Each knee hinge of a leg trainer is a round nylon cup, open at its faces, and three of those faces need a plain lid. The cup's rim is 43.5 mm outside and 38 mm inside. Two posts for 2.9 mm countersunk tapping screws stand 15 mm either side of the centre, with their tops 1.2 mm below the rim.

Inside are greased bushes and a loose-ended 6 mm steel pin, 15 mm from the centre, whose end lies 2 mm below the rim and which must not creep out. One of the three faces also has two features that only the hinge with the angle sensor uses: a 6 mm shaft end at the centre, 0.6 mm below the rim, and a cable notch through the rim, about 4 mm wide and 1.4 mm deep at the outside. The lid is touched, knocked and wiped with disinfectant, and bedding must not catch on it. 3,000 a year.

At 3,000 a year a small two-plate mould pays, and glass-filled nylon matches the cup in colour and toughness.

The lid is a disc of 43.5 mm, as wide as the rim, so that hardly any edge stands proud. It is 2.5 mm thick, so the screw heads sink in flush, and its outer edge is rounded by 0.6 mm for the bedding's sake.

A ring underneath, 37.7 mm across and 1.2 mm deep, centres it in the cup. The ring also passes over the steel pin's end with 0.8 mm between them, so the pin can't work its way out. Two 5.8 mm bosses reach down to the posts, so the screws clamp solid plastic and don't bow the disc. Ring and bosses are drafted by 2 degrees, and all holes lie along the mould's opening.

By itself the lid would leave the unused cable notch open: a hole of about 4 by 1.4 mm under its edge, through which disinfectant and lint could reach the grease. A plug moulded on the lid would keep it off the two faces without a notch. So on the one face the notch is wiped free of grease and filled with neutral-curing silicone, which gives off no acid to the metal inside. The silicone is struck off flush with the rim and with the cup's inner wall, so that the disc lies flat and the ring still goes in. It cures before the lid goes on, so the lid can still be taken off. The model below shows only the lid.

CAD program (FreeCAD, mm):

```python
"""Knee cover."""

import FreeCAD as App
import Part
from FreeCAD import Vector
from math import radians, tan

SIDES = (-1, 1)
KNEE_R = 22
KNEE_WALL = 3
KNEE_COVER_T = 2.5
KNEE_SCREW_R = 15


def rod(d, z0, z1, draft, x=0, y=0):
    """A round post from z0 to z1 that narrows toward z1 by its draft."""
    r, h = d / 2, abs(z1 - z0)
    return Part.makeCone(r, r - h * tan(radians(draft)), h, Vector(x, y, z0), Vector(0, 0, z1 - z0))


# The unused cable notch in one cup's rim is filled with silicone before this lid goes on
part = rod(2 * KNEE_R - 0.5, 0, KNEE_COVER_T, 1)
part = part.makeFillet(0.6, [e for e in part.Edges if e.CenterOfMass.z > KNEE_COVER_T - 0.01])
rim = rod(2 * (KNEE_R - KNEE_WALL) - 0.3, 0, -1.2, 2).cut(rod(2 * (KNEE_R - KNEE_WALL) - 3.5, 0, -1.2, -2))
bosses = [rod(5.8, 0, -1.2, 2, side * KNEE_SCREW_R) for side in SIDES]
part = part.multiFuse([rim] + bosses).removeSplitter()
for side in SIDES:
    x = side * KNEE_SCREW_R
    part = part.cut(Part.makeCylinder(1.6, 5, Vector(x, 0, KNEE_COVER_T - 5)))
    part = part.cut(Part.makeCone(1.6, 2.8, 1.25, Vector(x, 0, KNEE_COVER_T - 1.25)))

result = part.removeSplitter()
Part.show(result)
```
